A wrist joint's body: it holds the drive and joins the neighbouring link at its side port. Datum: where drive axis z and port axis x cross.

Along z: open end at −42; a seal ring slides on Ø72 over the first 4.4 mm. The Ø70 gear and its bearing shield stop at −18.5, held by eight M3 screws on Ø64. The Ø50 stator is bonded from −13.3 to −5.3. Three plate supports with M3 threads end at z 9, radius 30.5, at 60°, 180° and 300°. A 3.8 mm brake pin slides on its spring at radius 28, 142°, from −16.3 up, taking 310 N tangentially. The cap's plane crosses z 25.3 and rises 21.5° toward the port.

Port face at x 47: pilot Ø56.3, reaching in 7.5; its Ø72.4 flange seats 1.2 deep; eight M3 screws on Ø64, the first 22.5° from a 4 mm alignment screw, which enters from the cap's side at x 42.5. Wires pass through.

Torque reaches 43 N m. Outside about Ø75; light; IP54. 9,000 a year.

Two crossing barrels with pillars, bosses and a wire window would take long to mill; at 9,000 a year they are die-cast in A380. Walls are about 2.2 mm, drafted mostly 1 to 1.5°, with 0.3 to 0.7 mm of stock in the bores and 0.6 mm on the end faces; the seats of seal ring and flange are cut 1.5 and 1.8 mm into the casting.

Gear and stator seats are turned in one bore from the open end, so they share an axis. Around the gear 2.5 mm of wall remains. Under the seal ring it is only 0.9 mm, so the bore is relieved there by 0.1 mm a side and the thin mouth never bears on the gear.

The stator sits in a sleeve with a lip as stop. The pin's bore leaves 0.97 mm to the stator's seat, but the 310 N acts along that thin wall.

The port is a ribbed recess with screw bosses round its edge, a slot for the alignment screw and a window for the wires. Where two pillars would run into gear-screw bosses, cored pockets avoid thick metal.

The part in CadQuery (millimetres):

```python
"""Small housing."""

import math
import cadquery as cq

EDGE = 0.3  # lead-in on turned corners
DRAFT = 1.5
BORE_DRAFT, BOSS_DRAFT = 1, 0.6
STOCK = 0.6  # on machined faces of the die castings
SEAT_MIDDLE, MOUTH_RELIEF = 0.01, 0.1  # a side: the housing's seat is turned to the middle of H7, and its thin mouth stays clear of the gear
BOND = 0.03  # a side, at bonded seats
BLEND_SINK = 0.15  # the port is this much slimmer than the barrel
CROTCH = 1.3  # the blend's width where port and barrel meet square
RIB, PORT_WALL = 2.2, 2.6
RIM_LIP = 1.2
BARREL_END, RING_STEP = 5.6, 10  # from the drive's output face, at z = -out: to the barrel's open end, and to the step where the cover ring's seat ends
RING_WALL = 1.5  # PTFE cover ring
LOCK_SEAT_D, LOCK_SINK = 6.5, 0.7  # its spot face
LOCK_SLOT_W, LOCK_SLOT_L = 4.05, 4.5  # its slot in the tapped half: close round the joint, 0.25 free either way along the axis
LOCK_BOSS = 9
PIN_BOSS_Z = 0
WHEEL_Z = 4
PILLAR_Z = 9
PIN_D = 4
PIN_SHANK = 12
PIN_HEAD_H = 2.5
PIN_Z = WHEEL_Z - 0.8 - PIN_HEAD_H  # under the head, with the brake released
SPRING_FITTED = 5
TAP_DRILL = {2: 1.6, 3: 2.5, 4: 3.3, 5: 4.2, 6: 5}
PITCH_OF = {2: 0.4, 3: 0.5, 4: 0.7, 5: 0.8, 6: 1}


class Small:
    """The three wrist joints."""
    r, wall = 37.5, 2.2
    out, port = 47.65, 47
    end, step = BARREL_END - out, RING_STEP - out
    port_floor = 20.6
    rim, rim_slant = 25.3, 21.5
    screw, screws, screw_r, engaged = 3, 8, 32, 8
    sink, pilot_r, pilot_h, boss_d = 1.2, 28.2, 7.5, 6.2
    lock_back = 4.5
    gear_r = 35  # size 14 hat-type unit
    gear_z, shield_t = -21, 2.5
    gear_screws = 8
    stator_d, stack, coil, stator_rim = 50, 8, 4, 1.6
    sleeve_wall = wall
    posts, post_r = (60, 180, 300), 30.5
    pockets = (59.5, 300.5)  # cored out where a pillar runs into a screw boss
    pin_angle, pin_r, pin_wall = 142, 28, 1.2


def tan(degrees):
    return math.tan(math.radians(degrees))


def polar(r, degrees, across=0):
    """The point at radius r and that angle, moved sideways by across."""
    c, s = math.cos(math.radians(degrees)), math.sin(math.radians(degrees))
    return r * c - across * s, r * s + across * c


def angles(count):
    """An even pattern that straddles the x axis."""
    return [(k + 0.5) * 360 / count for k in range(count)]


def circle_of(r, count):
    return [polar(r, a) for a in angles(count)]


def around(r, where):
    """Places at radius r and those angles, with x pointing outward."""
    return [cq.Location((*polar(r, a), 0), (0, 0, 1), a) for a in where]


def turned(points):
    """The section through those points (r, z), revolved about z."""
    return cq.Workplane("XZ").polyline(points).close().revolve(360, (0, 0, 0), (0, 1, 0))


def drill_depth(size, depth):
    return depth + 2 * PITCH_OF[size]


def tapped(size, depth):
    """What a blind tapped hole takes away, from z = 0 down."""
    drill, deep = TAP_DRILL[size], drill_depth(size, depth)
    return turned([(0, 0), (size / 2, 0), (size / 2, -depth), (drill / 2, -depth),
                   (drill / 2, -deep), (0, -deep - 0.3 * drill)]).val()


def tapped_holes(plane, points, size, depth):
    """Tapped holes at those points of the plane."""
    hole = tapped(size, depth)
    return cq.Workplane(plane).pushPoints(points).eachpoint(lambda loc: hole.moved(loc), True)


def slanted(z, slant):
    """A plane through the axis at z that rises toward the port."""
    c, s = polar(1, slant)
    return cq.Plane((0, 0, z), (c, 0, s), (-s, 0, c))


def port_face(j, offset=0):
    """The side port's face: z out of the port, x toward the cap."""
    return cq.Plane((j.port + offset, 0, 0), (0, 0, 1), (1, 0, 0))


def shoulder_z(j):
    return j.gear_z + j.shield_t


def stator_z(j):
    return shoulder_z(j) + j.coil + 1.2


def sleeve_z(j):
    return stator_z(j) + j.stack + 1.5


def gear_boss_z(j):
    return shoulder_z(j) + drill_depth(j.screw, j.engaged) + 2.5


def lip_r(j):
    return j.stator_d / 2 - j.stator_rim + 0.8


def lock_seat(j):
    """The spot face of the alignment screw."""
    return cq.Plane((j.r - LOCK_SINK, 0, -j.lock_back), (0, 0, -1), (1, 0, 0))


def lock_wall(j):
    """From that spot face to the pilot."""
    return j.r - LOCK_SINK - j.pilot_r


def coupling_socket(j):
    """What the tapped half loses: its face, the flange's seat, the pilot's bore, the threads and the alignment screw's slot."""
    low, lip = -j.pilot_h - 0.5, j.r - RIM_LIP
    seat = cq.Plane((0, 0, -j.sink), (1, 0, 0), (0, 0, 1))
    return (
        turned([(0, low), (j.pilot_r, low), (j.pilot_r, -j.sink), (lip, -j.sink), (lip, 0), (j.r + 1, 0), (j.r + 1, 2), (0, 2)])
        .union(tapped_holes(seat, circle_of(j.screw_r, j.screws), j.screw, j.engaged))
        .union(cq.Workplane(lock_seat(j)).circle(LOCK_SEAT_D / 2).extrude(20))
        .union(cq.Workplane(lock_seat(j)).slot2D(LOCK_SLOT_L, LOCK_SLOT_W).extrude(-lock_wall(j) - 1))
    )


def neck_rail(j, turn):
    """Control points of the blend from the port's rim to the barrel, at that angle round the port."""
    r = j.r - BLEND_SINK
    s, c = math.sin(turn), math.cos(turn)
    start = cq.Vector(j.port - 2, r * s, r * c)
    sweep = math.radians(86) * s
    normal = cq.Vector(math.cos(sweep), math.sin(sweep), 0)
    end = normal * r + cq.Vector(0, 0, (r + CROTCH) * c)
    knee = cq.Vector(r * math.hypot(c, 0.35 * s), r * s, r * c)
    lead = (knee - end) - normal * (knee - end).dot(normal)
    return start, start + (knee - start) * 0.85, end + lead * 0.9, end


def loft_sides(hoops, ruled=False):
    """The faces of a loft through the hoops, without its flat ends."""
    return [face for face in cq.Solid.makeLoft(hoops, ruled).Faces() if face.geomType() != "PLANE"]


def housing_skin(j):
    """The T-shaped outside, with stock on the barrel's end and the port's face."""
    rails = [neck_rail(j, k * math.pi / 16) for k in range(32)]
    hoops = []
    for t in (0, 0.15, 0.35, 0.55, 0.72, 0.87, 1):
        points = [a * (1 - t) ** 3 + b * (3 * t * (1 - t) ** 2) + c * (3 * t * t * (1 - t)) + d * t ** 3 for a, b, c, d in rails]
        hoops.append(cq.Wire.assembleEdges([cq.Edge.makeSpline(points, periodic=True, parameters=list(range(33)))]))
    mouth = hoops[0].moved(cq.Location((2 + STOCK, 0, 0)))
    root = hoops[0].scale(0.2).moved(cq.Location((-j.r / 2, 0, 0)))  # inside the barrel
    neck = cq.Solid.makeSolid(cq.Shell.makeShell([
        cq.Face.makeFromWires(mouth),
        *loft_sides([mouth, hoops[0]], ruled=True),
        *loft_sides(hoops),
        *loft_sides([hoops[-1], root], ruled=True),
        cq.Face.makeFromWires(root),
    ])).fix()
    return (
        cq.Workplane("XY", origin=(0, 0, j.end - STOCK))
        .circle(j.r)
        .extrude(3 * j.r)
        .rotate((0, 0, 0), (0, 0, 1), 180)
        .union(cq.Workplane(obj=neck))
        .cut(cq.Workplane(slanted(j.rim, j.rim_slant)).rect(4 * j.r, 4 * j.r).extrude(4 * j.r))
    )


def motor_room(j):
    """The hollow under the cap, round the stator's sleeve, the screw bosses and pillars."""
    floor, high, sleeve_r = shoulder_z(j) + 3.5, 1.3 * j.r, j.stator_d / 2 + j.sleeve_wall
    wall_at = lambda z: j.r - j.wall + (z - j.rim) * tan(BORE_DRAFT)
    room = turned([(0, sleeve_z(j)), (sleeve_r, sleeve_z(j)), (sleeve_r + (sleeve_z(j) - floor) * tan(DRAFT), floor),
                   (wall_at(floor), floor), (wall_at(high), high), (0, high)])
    stands = [(angles(j.gear_screws), sleeve_r + 1, j.screw + 2.4, gear_boss_z(j)),  # gear screws
              (j.posts, j.post_r, 5.4, PILLAR_Z),  # mounting plate
              (j.posts, sleeve_r, 5.4, sleeve_z(j) - 0.5),
              ((j.pin_angle,), j.pin_r, PIN_D + 2 * j.pin_wall, PIN_BOSS_Z)]  # brake pin
    for where, r, width, top in stands:
        foot = width + 2 * (top - floor + 1) * tan(BORE_DRAFT)
        room = room.cut(
            cq.Workplane("XY", origin=(0, 0, floor - 1))
            .pushPoints(around(r + 10, where))
            .slot2D(20 + foot, foot)
            .extrude(top - floor + 1, taper=BORE_DRAFT)
        )
    return room


def gear_room(j):
    """The cored bores for gear and stator."""
    low, shoulder, seat = j.end - STOCK, shoulder_z(j) - STOCK, stator_z(j) + j.stack - STOCK
    gear, stator, lip = j.gear_r - 0.3, j.stator_d / 2 - 0.3, lip_r(j) - 0.3
    room = turned([(0, low), (gear, low), (gear - (shoulder - low) * tan(BORE_DRAFT), shoulder), (stator, shoulder),
                   (stator - (seat - shoulder) * tan(DRAFT), seat), (lip, seat), (lip - 0.1, sleeve_z(j)), (0, sleeve_z(j))])
    pockets = (
        cq.Workplane("XY", origin=(0, 0, shoulder))
        .pushPoints(around(j.post_r, j.pockets))
        .slot2D(6, 3)
        .extrude(9, taper=2)
    )
    return room.union(pockets)


def coupling_bosses(j, deep):
    """The screw bosses of a cast coupling, so deep behind its face; their noses take the pilot."""
    bosses = cq.Workplane(port_face(j, STOCK - deep))
    for where, width in ((angles(j.screws), j.boss_d), ([0], LOCK_BOSS)):
        foot = width + 2 * deep * tan(BOSS_DRAFT)
        bosses = bosses.pushPoints(around(j.pilot_r - 0.5 + width / 2 + 6, where)).slot2D(12 + foot, foot)
    return bosses.extrude(deep, taper=BOSS_DRAFT)


def port_room(j):
    """The ribbed recess of the side port, and its window for the wires."""
    face, deep = port_face(j, STOCK), j.port + STOCK - j.port_floor
    ribs = (
        cq.Workplane(port_face(j, STOCK - deep))
        .pushPoints(around(0.6 * j.r, [a for a in angles(j.screws) if abs(polar(1, a)[1]) > 0.5]))
        .rect(0.6 * j.r, RIB + 0.8)
        .extrude(0.36 * j.r, taper=BORE_DRAFT)
    )
    barrel = (
        cq.Workplane("XY", origin=(0, 0, -1.5 * j.r))
        .circle(j.r - 0.3)
        .extrude(3 * j.r)
        .rotate((0, 0, 0), (0, 0, 1), 180)
    )
    low, high = gear_boss_z(j) + 0.5, j.pilot_r - 2
    window = (
        cq.Workplane(face)
        .center((low + high) / 2, 0)
        .placeSketch(cq.Sketch().rect(high - low, 0.5 * j.r).vertices().fillet(5))
        .extrude(-(j.port + STOCK - j.r + j.wall + 3.5), taper=DRAFT)
    )
    return (
        cq.Workplane(face)
        .circle(j.r - PORT_WALL)
        .extrude(-deep, taper=BORE_DRAFT)
        .cut(coupling_bosses(j, deep))
        .cut(ribs)
        .cut(barrel)
        .union(window)
    )


def housing_casting(j):
    return housing_skin(j).cut(motor_room(j)).cut(gear_room(j)).cut(port_room(j))


def housing_bore(j):
    """The turned bore from the barrel's end: the relieved mouth, the gear's seat, the stator's seat and its lip."""
    mouth, gear, stator, seat = j.gear_r + MOUTH_RELIEF, j.gear_r + SEAT_MIDDLE, j.stator_d / 2 + BOND, stator_z(j) + j.stack
    return [(mouth + EDGE, j.end), (mouth, j.end + EDGE), (mouth, j.step - 0.5), (gear, j.step), (gear, shoulder_z(j)), (stator + EDGE, shoulder_z(j)),
            (stator, shoulder_z(j) + EDGE), (stator, seat), (lip_r(j), seat), (lip_r(j), sleeve_z(j) + 0.5)]


j = Small

piece = housing_casting(j)
# end face, the step for the cover ring, and the bore
piece = piece.cut(turned([(0, j.end - 2), (j.r + 5, j.end - 2), (j.r + 5, j.step), (j.r - RING_WALL, j.step), (j.r - RING_WALL, j.end),
                          *housing_bore(j), (0, housing_bore(j)[-1][1])]))
shoulder = cq.Plane((0, 0, shoulder_z(j)), (1, 0, 0), (0, 0, -1))
piece = piece.cut(tapped_holes(shoulder, circle_of(j.screw_r, j.gear_screws), j.screw, j.engaged))
piece = piece.cut(cq.Workplane(obj=coupling_socket(j).val().moved(cq.Location(port_face(j)))))
# under the cap
pillars = cq.Plane((0, 0, PILLAR_Z), (1, 0, 0), (0, 0, 1))
piece = piece.cut(tapped_holes(pillars, [polar(j.post_r, a) for a in j.posts], 3, 6))
piece = piece.cut(
    cq.Workplane("XY", origin=(*polar(j.pin_r, j.pin_angle), PIN_Z - PIN_SHANK - SPRING_FITTED))
    .circle(PIN_D / 2)
    .extrude(PIN_SHANK + SPRING_FITTED)
)

result = piece
```
